- Closes the filling mouth of a spray tank on a drone; 300 a year.
- Datum: the neck's upper face.
- Neck: M90 × 3 outside thread, 18 mm long, on a 71 mm bore. Right below it stands the tank's 90 mm round stub, its upper edge rounded by 5 mm.
- Gasket: foam ring, 76 mm inside and 90 mm outside, 3 mm thick, to be squeezed to 2 mm.
- Turned by hand, in wet gloves, at every refill.
- Air must follow while up to 3.6 L/min is pumped out, through a snap-in valve that needs an 8 mm hole.
- Splashing crop chemicals, sun, and a nose-down tilt in flight.

Wet gloves decide the outside: 18 round ribs stand about 2 mm proud of the skirt, above a 102 mm rim.

PP suits the chemicals and moulds well. Plain PP turns brittle in the sun, so the grade must be black and UV-stabilised. The M90 × 3 thread would need an unscrewing core, which 300 caps a year can't pay for. I therefore core the bore plain, at about 86 mm, and chase the thread on a lathe afterwards. The skirt keeps 3 mm of wall outside the thread.

The cap is 24 mm high. Its threaded bore takes in the gasket and the full 18 mm of neck, and the skirt's end stays just beyond the thread. The gasket lies against a ring-shaped seat under the 3 mm top.

The valve's 8 mm hole sits 30 mm off the middle, clear of the gasket. Without it, pumping would draw a vacuum and starve the flow.

The part in build123d (millimetres):

```python
"""Filler cap. z = 0 is its top; the neck's upper face, the brief's datum, lies at z = -5.5 when the gasket is squeezed."""

from math import cos, radians, sin, tan
from build123d import *

DRAFT = 1
FILLER_D = 102
FILLER_H = 24
FILLER_WALL = 3
FILLER_RIBS = 18
VENT_X = -30
NECK_D = 90
NECK_MOUTH = 76
Z = Vector(0, 0, 1)
CUT = Mode.SUBTRACT


def slope(angle):
    return tan(radians(angle))


def polar(r, angle):
    return r * cos(radians(angle)), r * sin(radians(angle))


def outline(points, r=0, plane=Plane.XY):
    """A polygon with rounded corners, as a sketch on a plane."""
    if sum(a[0] * b[1] - b[0] * a[1] for a, b in zip(points, points[1:] + points[:1])) < 0:
        points = points[::-1]
    with BuildSketch(plane) as sketch:
        Polygon(*points, align=None)
        if r:
            fillet(sketch.vertices(), r)
    return sketch.sketch


def boss(at, way, d, length, draft=0, mode=Mode.ADD):
    """A cylinder from a point, or from each of a list of points, along a direction; with draft it narrows on the way."""
    base = (Align.CENTER, Align.CENTER, Align.MIN)
    with Locations(*[Plane(point, z_dir=way) for point in (at if isinstance(at, list) else [at])]):
        if draft:
            Cone(d / 2, d / 2 - length * slope(draft), length, align=base, mode=mode)
        else:
            Cylinder(d / 2, length, align=base, mode=mode)


def hole(at, way, d, depth, draft=0):
    boss(at, way, d, depth, draft, CUT)


def turned(profile, mode=Mode.ADD, plane=Plane.XY):
    """Revolves points (diameter, height) about the plane's normal."""
    section = Plane(plane.origin, plane.x_dir, -plane.y_dir)
    return revolve(outline([(d / 2, z) for d, z in profile], 0, section), Axis(plane.origin, plane.z_dir), mode=mode)


FILLER_SEAT = FILLER_WALL + 0.5
threaded = True

skirt = NECK_D + 2 * FILLER_WALL
with BuildPart() as cap:
    turned([(0, 0), (skirt - 4, 0), (skirt, -2), (skirt + 0.8, 3 - FILLER_H), (FILLER_D - 0.2, 3 - FILLER_H), (FILLER_D, -FILLER_H), (0, -FILLER_H)])
    for k in range(FILLER_RIBS):
        boss((*polar(skirt / 2, 360 * (k + 0.5) / FILLER_RIBS), 2 - FILLER_H), Z, 5, FILLER_H - 5, 2)
    hole((0, 0, -FILLER_WALL), -Z, NECK_MOUTH + 5, 1)
    hole((0, 0, -FILLER_SEAT), -Z, NECK_D - 4, FILLER_H, -DRAFT)
    if threaded:
        hole((0, 0, -FILLER_SEAT), -Z, NECK_D, FILLER_H)  # M90 x 3
    hole((VENT_X, 0, 0), -Z, 8, FILLER_WALL)

result = cap.part
```
